Two torsion springs sit side by side round the 6.35 mm pivot pin of a hand clamp, and they need a core to hold them level. Their coils are 15.9 mm inside, shrinking to about 15.7 mm when the handles are fully squeezed. Together they are 36.2 mm long. The lever ears on either side stand 38.3 mm apart. Each spring pushes with one leg near the middle and the other near the ear, so it tries to tip on the pin with up to 1.4 N m; the two tip in opposite directions. The core may turn with the springs or on the pin. The springs are slid on from its ends by hand before the pin goes in. It must resist ethanol and steam. 4,000 a year.

A plain tube does the whole job, so this is stock stainless 304, sawn to length and tumbled to take off the burrs that would catch the coils.

- **Outside:** 14.29 mm, a stock size. It leaves 1.6 mm in the coils at rest and still about 1.4 when they are wound tightest, so they never bind on it.
- **Bore:** the 3.8 mm wall brings it down to 6.69 mm, a loose fit on the 6.35 mm pin. Without that thick wall the coils would sit off centre.
- **Length:** 37 mm, which carries both springs over their full 36.2 mm and leaves 1.3 mm between the ears.

The tipping load is small for it: 1.4 N m on this section is about 5 MPa.

CAD program (FreeCAD, mm):

```python
"""Spring sleeve."""

import FreeCAD as App
import Part
from FreeCAD import Vector

SLEEVE_D, SLEEVE_WALL, SLEEVE_LENGTH = 14.287, 3.8, 37
radius = SLEEVE_D / 2
bore_radius = SLEEVE_D / 2 - SLEEVE_WALL

sleeve = Part.makeCylinder(radius, SLEEVE_LENGTH)
bore = Part.makeCylinder(bore_radius, SLEEVE_LENGTH + 2, Vector(0, 0, -1))

result = sleeve.cut(bore)
Part.show(result)
```
